Please design the wheel that turns a bass tuner's string post, 30,000 a year.

It meshes with a steel worm: single left-hand thread, 8.2 mm pitch diameter, 2.21 mm lead, 20° flanks. The worm's axis crosses the post's at a right angle, 11.1 mm away. Twenty turns of the worm must give one turn of the post.

The post ends in a 5.95 mm journal with two flats 4.6 mm apart. The flats are 6.2 mm long and end in a shoulder, and an M3 screw with a washer pulls the wheel up against it. The worm's axis lies 3.25 mm from that shoulder, toward the screw. The wheel runs in a greased round well of 16 mm. The well is 10.2 mm deep, and washer and screw head take 2.9 mm of that.

String pull puts up to 1.03 N m on the post, for years on end. Tuning moves it slowly and by hand.

Ratio and lead fix 20 teeth of module 0.7 on a 14.05 mm pitch circle, with teeth leaning 4.9° to match the worm. The tips reach 15.45 mm and clear the 16 mm well.

The torque puts 1,030 / 7.03 = 146 N on the teeth. At 6.5 mm wide, and with a form factor of 0.32, the root sees 146 / (6.5 × 0.7 × 0.32) = 100 MPa if the whole width carries. Brass takes that and runs well on a steel worm. The width also exceeds the 6.2 mm flats by 0.3 mm, so the screw really clamps the wheel.

The blank is turned and the hole broached to 6 × 4.65 mm, with 1 mm corners. The teeth are hobbed straight across, not hollowed around the worm. That is simpler to cut, but contact starts on a small patch and the brass must bed in. The teeth are 0.12 mm thin for backlash.

The part in CadQuery (millimetres):

```python
"""Worm wheel."""

import math
import cadquery as cq

MODULE, TEETH, WORM_D, LEAD, BACKLASH, WHEEL_W = 0.7, 20, 8.2, 2.21, 0.12, 6.5  # worm and wheel are both left-hand
HELIX = math.degrees(math.atan(LEAD / math.pi / WORM_D))
WHEEL_D = MODULE * TEETH / math.cos(math.radians(HELIX))
JOURNAL_D = 6
JOURNAL_FLATS = 4.6
WHEEL_HOLE = (JOURNAL_D, JOURNAL_FLATS + 0.05, 1)

pitch_r, pressure = WHEEL_D / 2, math.radians(20)
base_r, tip_r, root_r = pitch_r * math.cos(pressure), pitch_r + MODULE, pitch_r - 1.25 * MODULE


def flank(radius, side, tooth):
    roll = math.acos(min(base_r / radius, 1))
    half = math.pi / 2 / TEETH - BACKLASH / WHEEL_D + math.tan(pressure) - pressure - math.tan(roll) + roll
    angle = tooth * 2 * math.pi / TEETH + side * half
    return radius * math.cos(angle), radius * math.sin(angle)


twist = -math.degrees(WHEEL_W * math.tan(math.radians(HELIX)) / pitch_r)
teeth = (
    cq.Workplane("XY")
    .transformed(offset=(0, 0, -WHEEL_W / 2), rotate=(0, 0, -twist / 2))
    .moveTo(*flank(root_r, -1, 0))
)
for n in range(TEETH):
    teeth = (
        teeth.lineTo(*flank(base_r, -1, n))
        .threePointArc(flank(pitch_r, -1, n), flank(tip_r, -1, n))
        .lineTo(*flank(tip_r, 1, n))
        .threePointArc(flank(pitch_r, 1, n), flank(base_r, 1, n))
        .lineTo(*flank(root_r, 1, n))
    )
    if n < TEETH - 1:
        teeth = teeth.lineTo(*flank(root_r, -1, n + 1))
wheel = teeth.close().twistExtrude(WHEEL_W, twist)

hole_length, hole_width, hole_r = WHEEL_HOLE
hole = cq.Workplane("XY").box(hole_length, hole_width, 2 * WHEEL_W).edges("|Z").fillet(hole_r)

result = wheel.cut(hole)
```
